- Carries one wheel of a stool's caster. It is riveted fast to an upright stem, which turns with it in the stool's leg.
- Datum: the stem's axis and the underside of its collar, 50 mm above the floor.
- Stem: collar 16 mm across; below it a 6.9 mm tail, headed over under the fork to 11 mm across.
- Wheel: 45 mm across with a 17 mm wide rim; its hub is 18.6 mm wide.
- Axle: 5.7 mm, stepped down to 4.4 mm at one end. The step must bear on the inside of one cheek, and that end is headed over outside.
- The wheel should trail the stem by 15 to 25 mm, so that it swings into line.
- Load: 560 N at the wheel.
- Hard floors, damp cleaning. 12,000 a year.

At 12,000 a year one progressive die can pierce, notch, bend and cut off the whole fork, so it is a single U of 2.28 mm S355 sheet, zinc plated. Stress round the stem is estimated at about 240 MPa under 560 N, and is to be tested.

The cheeks are 19.44 mm apart inside, which leaves the wheel's hub 0.42 mm on each side. The axle sits 27.5 mm below the top face, as the wheel's radius demands, and trails by 19 mm. The top is only 23 mm long, so its rear edge stays nearly 4 mm from the tread.

One cheek has a 5.8 mm hole that passes the axle's full shank, the other a 4.5 mm hole for its tail alone. The step then stops on the second cheek, and heading the tail can't squeeze the cheeks onto the wheel. Below the top the cheeks taper to a 7.5 mm radius round the axle.

CAD program (CadQuery, mm):

```python
"""Fork."""

from math import asin, cos, hypot, sin
import cadquery as cq

wheel_d = 45
trail = 19
fork_t, fork_w, fork_len, fork_z, fork_bend, cheek_r = 2.28, 24, 23, 50, 2, 7.5
cheek_heel, cheek_toe = 14, 10  # depths at which a cheek's edges turn toward the axle
axle_d, axle_play, axle_tail = 6, 0.3, 4.5
stem_tail = 7
rivet_play = 0.1
fork_h, axle_hole = fork_z - wheel_d / 2, axle_d - axle_play + rivet_play


def channel(width, height, t, bend, length):
    """A U that is bent from sheet, open downward."""
    outer = (
        cq.Workplane("XY")
        .box(length, width, height, centered=(True, True, False))
        .translate((0, 0, -height))
        .edges("|X and >Z")
        .fillet(bend + t)
    )
    inner = (
        cq.Workplane("XY")
        .box(length, width - 2 * t, height, centered=(True, True, False))
        .translate((0, 0, -height - t))
        .edges("|X and >Z")
        .fillet(bend)
    )
    return outer.cut(inner)


def cheek_outline():
    """A fork's cheek, from the stem's axis on the top face."""
    half = fork_len / 2
    tangents = []
    for x, z, side in ((-half, -cheek_heel, -1), (half, -cheek_toe, 1)):
        dx, dz = trail - x, -fork_h - z
        turn = side * asin(cheek_r / hypot(dx, dz))
        tangents.append((
            x + (dx * cos(turn) - dz * sin(turn)) * cos(turn),
            z + (dx * sin(turn) + dz * cos(turn)) * cos(turn),
        ))
    return (
        cq.Workplane("XZ", origin=(0, fork_w, 0))
        .moveTo(half, 0)
        .lineTo(-half, 0)
        .lineTo(-half, -cheek_heel)
        .lineTo(*tangents[0])
        .threePointArc((trail, -fork_h - cheek_r), tangents[1])
        .lineTo(half, -cheek_toe)
        .close()
        .extrude(2 * fork_w)
        .edges(cq.selectors.NearestToPointSelector((-half, 0, -cheek_heel)))
        .fillet(12)
        .edges(cq.selectors.NearestToPointSelector((half, 0, -cheek_toe)))
        .fillet(10)
    )


fork = channel(fork_w, fork_z, fork_t, fork_bend, 2 * wheel_d).intersect(cheek_outline())
fork = fork.faces(">Z").workplane(origin=(0, 0, 0)).hole(stem_tail)
for side, d in ((1, axle_hole), (-1, axle_tail)):
    fork = fork.cut(
        cq.Workplane("XZ").center(trail, -fork_h).circle(d / 2).extrude(side * fork_w)
    )

result = fork
```
